A heated vapour source hangs in a CF63 port of an ultra-high-vacuum chamber. This part closes the port and carries the rest. Datum: its sealing face and the port's axis.

- Fit a standard CF63 port and copper gasket: 114 mm outside, eight M8 bolts on 92.2 mm. Helium must reach the gasket for leak testing.
- Vacuum side: seat a 57 mm hub 1.2 mm behind the sealing face. Its two M3 screws, each with a 0.8 mm vent down the middle, stand 11.5 mm either side of the axis and reach 7 mm past the seat.
- Air side: take a drive tube on the axis, 16 mm outside and 12 mm inside.
- Take two more tubes, 19 mm outside and 16 mm inside. Their axes cross the sealing plane 18 mm from the centre, square to the line of the hub screws, and splay outward by 18°.
- Through the hub, hold 30 N sideways 297 mm ahead and 15 N of weight about 180 mm ahead.
- Leak below 1e-9 mbar l/s after baking at 250 °C.
- 40 a year.

The port fixes the outline: 17.5 mm thick, 8.4 mm bolt holes and a knife edge of 77.2 mm. I turn it from 304L, which welds well and stands the bake. The blank is a disk forged flat from a short billet, which spreads inclusions parallel to its faces. Bar, rolled or forged, can hold strings of them along its length that leak straight through a slice.

All three tubes end in sockets that start 10 mm behind the sealing face, measured along each tube. The bores ahead match the tubes' bores, so each seam can be welded from the vacuum side and leaves no crevice there. About 4 mm of steel remains between the middle bore and the slanted ones, which are cut on an angle plate.

The hub's threads are 8 mm deep and blind, with 6.5 mm of steel behind them, so they open no leak path. Knock and weight make 11.6 N m. Over 40 mm from the hub's edge to the far screw that is 290 N, or 64 MPa in a vented M3.

Two radial grooves, 1.5 mm wide, lead helium to the gasket between bolt holes.

The model, in CadQuery:

```python
"""Main flange."""

from math import cos, radians, sin, tan
import cadquery as cq

PITCH = {2: 0.4, 2.5: 0.45, 3: 0.5, 4: 0.7}  # metric coarse
EDGE = 0.5  # broken edges
PLAY = 0.1
CF63_D, CF63_T, CF63_PCD, CF63_HOLE, CF63_RECESS, CF63_KNIFE = 114, 17.5, 92.2, 8.4, 82.5, 77.2
KNIFE_DEPTH, KNIFE_SLOPE, FLOOR = 0.65, 20, 1.2
LEAK_W, LEAK_DEPTH = 1.5, 0.7  # leak-check grooves, as wide as the smallest cutter
PORT_X = 18
PORT_ANGLE = 18
PORT_D = 19
PORT_BORE, SOCKET_FLOOR = 16, 10  # all three tubes end in sockets in the flange
HUB_SCREW_Y = 11.5
HUB_TAP = 8
DRIVE_TUBE_D = 16
DRIVE_BORE = 12


def turned(*corners):
    """A round piece, from the (diameter, z) corners of its half section."""
    return (
        cq.Workplane("XZ")
        .polyline([(d / 2, z) for d, z in corners])
        .close()
        .revolve(360, (0, 0, 0), (0, 1, 0))
    )


def point(d):
    """The length of a 118 degree drill point."""
    return d / 2 / tan(radians(59))


def tapped(d, depth):
    """A blind thread in a core hole that goes two pitches deeper."""
    core, core_depth = d - PITCH[d], depth + 2 * PITCH[d]
    return turned((0, 0), (d, 0), (d, -depth), (core, -depth),
                  (core, -core_depth), (0, -core_depth - point(core)))


def knife_edge(recess, tip):
    """From the floor of the recess over the edge to the sealing face, which is z = 0."""
    valley = KNIFE_DEPTH + (recess - tip) / 2 * tan(radians(KNIFE_SLOPE))
    return [(tip - 0.4, -FLOOR), (tip, -KNIFE_DEPTH), (recess, -valley), (recess, 0)]


def rim(d, z0, z1, edge=EDGE):
    """An outside diameter from z0 to z1 with both edges broken."""
    step = edge if z1 > z0 else -edge
    return [(d - 2 * edge, z0), (d, z0 + step), (d, z1 - step), (d - 2 * edge, z1)]


flange = turned((DRIVE_BORE, -FLOOR), *knife_edge(CF63_RECESS, CF63_KNIFE), *rim(CF63_D, 0, -CF63_T),
                (DRIVE_TUBE_D + PLAY, -CF63_T), (DRIVE_TUBE_D + PLAY, -SOCKET_FLOOR),
                (DRIVE_BORE, -SOCKET_FLOOR))

bolt_holes = (
    cq.Workplane("XY")
    .polarArray(CF63_PCD / 2, 22.5, 360, 8)
    .circle(CF63_HOLE / 2)
    .extrude(-CF63_T)
)
leak_grooves = (
    cq.Workplane("XY")
    .rarray((CF63_D + CF63_RECESS) / 2, 1, 2, 1)
    .rect((CF63_D - CF63_RECESS) / 2 + 1, LEAK_W)
    .extrude(-LEAK_DEPTH)
)
flange = flange.cut(bolt_holes).cut(leak_grooves)

for y in (HUB_SCREW_Y, -HUB_SCREW_Y):
    flange = flange.cut(tapped(3, HUB_TAP).translate((0, y, -FLOOR)))

# The slanted tube toward +X; the loop below turns its cuts round for the other
port_axis = cq.Vector(sin(radians(PORT_ANGLE)), 0, -cos(radians(PORT_ANGLE)))
port_floor = cq.Plane(
    origin=cq.Vector(PORT_X, 0, 0) + port_axis * SOCKET_FLOOR,
    xDir=(0, 1, 0),
    normal=port_axis,
)
socket = cq.Workplane(port_floor).circle((PORT_D + PLAY) / 2).extrude(CF63_T)
bore = cq.Workplane(port_floor).circle(PORT_BORE / 2).extrude(-CF63_T)
for side in (0, 180):
    for tool in (socket, bore):
        flange = flange.cut(tool.rotate((0, 0, 0), (0, 0, 1), side))

result = flange
```
